Every optical module carries its type, serial number and laser class on one face, and this part bears that print. It lies in a recess of a nickel-plated metal shell. The recess is 0.2 mm deep, with a floor of 15.8 x 25.8 mm, walls that slope outward at 45° and corner radii of about 0.9 mm at the floor. The module slides into a close metal cage, so nothing may stand above the recess. The print must stay legible, and the part in place, at 0 to 70 °C. The yearly number is 50,000.

Polyester film holds print and keeps its size at 70 °C, where paper would scuff in handling. I use white self-adhesive film 0.1 mm thick in total; in a 0.2 mm recess its face lies 0.1 mm below the shell, out of the cage's reach.

The outline is 13.6 x 24.8 mm. That uses nearly the full length for text, with 0.5 mm to spare at each end, and leaves 1.1 mm at each side for placing it. The corners have a radius of 0.5 mm, so there is no sharp point to lift. At this width they also stay clear of the recess's own corner curves.

The flat outline is cut with a steel-rule die. Such a die holds about ±0.25 mm on the length, and placing adds about 0.3 mm. Together they need 0.13 + 0.3 = 0.43 mm at each end, which the 0.5 mm covers. A label 25.6 mm long would have only 0.1 mm there: set 0.3 mm off, it would pass the end of the floor by 0.2 mm, climb the sloping wall to the shell's face and stand in the cage's way.

The part in FreeCAD (millimetres):

```python
"""Label."""

import FreeCAD as App
import Part
from FreeCAD import Vector

LABEL_W, LABEL_L, LABEL_T = 13.6, 24.8, 0.1
CORE_R = 0.5
width = LABEL_W
length = LABEL_L
thickness = LABEL_T
r = CORE_R

box = Part.makeBox(width, length, thickness, Vector(-width / 2, -length / 2, 0))
vertical_edges = [
    e for e in box.Edges
    if abs(e.Vertexes[0].Z - e.Vertexes[-1].Z) > thickness / 2
]
result = box.makeFillet(r, vertical_edges)

Part.show(result)
```
